Three vertical screw drives in the asher move two cassette lifts and the robot. In each, a bracket must join the lead screw's nut to the slide. That makes 72 a year.

Datum: the screw's axis and the upper face of the nut's flange.

- Nut: body 15.94 mm across, rising 18 mm above the datum. Below lies its flange, 30 mm across and 4 mm thick, with two holes for M3 screws, 23 mm apart on a line square to the slide.
- Slide: a vertical aluminium plate, 15 mm thick, reaching at least 25 mm to either side of the axis. Its face is 19 mm from the axis. Screw heads are sunk 5.5 mm into its far side, which leaves 9.5 mm of plate under them.
- Upper stop: a rubber buffer 10 mm across, centred 18 mm beside the axis, parallel to the slide. It strikes the bracket's top.
- Room: on the robot, a housing stands 35 mm beside the axis.

The drive pushes with 200 N, and with 300 N at most when it runs into a stop. It moves at 25 mm/s in clean, dry air.

The bracket is a plain block of 6061, milled and black anodised: 50 mm wide, 36 mm deep and 20 mm high. The width gives the buffer a full flat to strike, as its far side lies 18 + 5 = 23 mm from the axis. It also stays 10 mm clear of the housing.

A reamed 16 mm bore centres the nut's body. The block is 2 mm taller than the body, so the nut's end stays below the top face. Two M3 screws come up through the flange and engage 6 mm.

Two M5 × 20 screws through the slide hold the block, 18 mm either side of the axis at mid-height. They engage 10.5 mm and miss the bore by 8 mm. The peak force tips the block with 300 N × 19 mm = 5.7 N m. Over the 10 mm from screws to edge that is 570 N, or 285 N for each screw, which is little for an M5.

The part in OpenSCAD (millimetres):

```openscad
// Nut bracket.

$fn = 96;

SLIDE_Y = -34;
SLIDE_T = 15;
BRACKET_H = 20;
BRACKET_W = 50;
BRACKET_BACK = 17;
CORNER_R = 6;
NUT_D = 16;
NUT_SCREW_SPACING = 23;
eps = 0.01;

// Tapped hole for a screw, four pitches deeper than its tip.
module tap(d, length, pitch) {
    depth = length + 4 * pitch;
    translate([0, 0, -depth])
        cylinder(d = d, h = depth);
}

module bracket_screws() {
    for (x = [-18, 18])
        translate([x, SLIDE_Y + 5.5, BRACKET_H / 2])
            rotate([90, 0, 0])
                tap(d = 5, length = 20, pitch = 0.8);
}

module nut_screws() {
    for (y = [-1, 1] * NUT_SCREW_SPACING / 2)
        translate([0, y, -4])
            rotate([180, 0, 0])
                tap(d = 3, length = 10, pitch = 0.5);
}

module outline() {
    front = SLIDE_Y + SLIDE_T;
    hull() {
        translate([-BRACKET_W / 2, front])
            square([BRACKET_W, BRACKET_BACK - CORNER_R - front]);
        for (side = [-1, 1])
            translate([side * (BRACKET_W / 2 - CORNER_R), BRACKET_BACK - CORNER_R])
                circle(r = CORNER_R);
    }
}

module nut_bracket() {
    difference() {
        linear_extrude(height = BRACKET_H)
            outline();
        translate([0, 0, -eps])
            cylinder(d = NUT_D, h = BRACKET_H + 2 * eps);
        bracket_screws();
        nut_screws();
    }
}

nut_bracket();
```
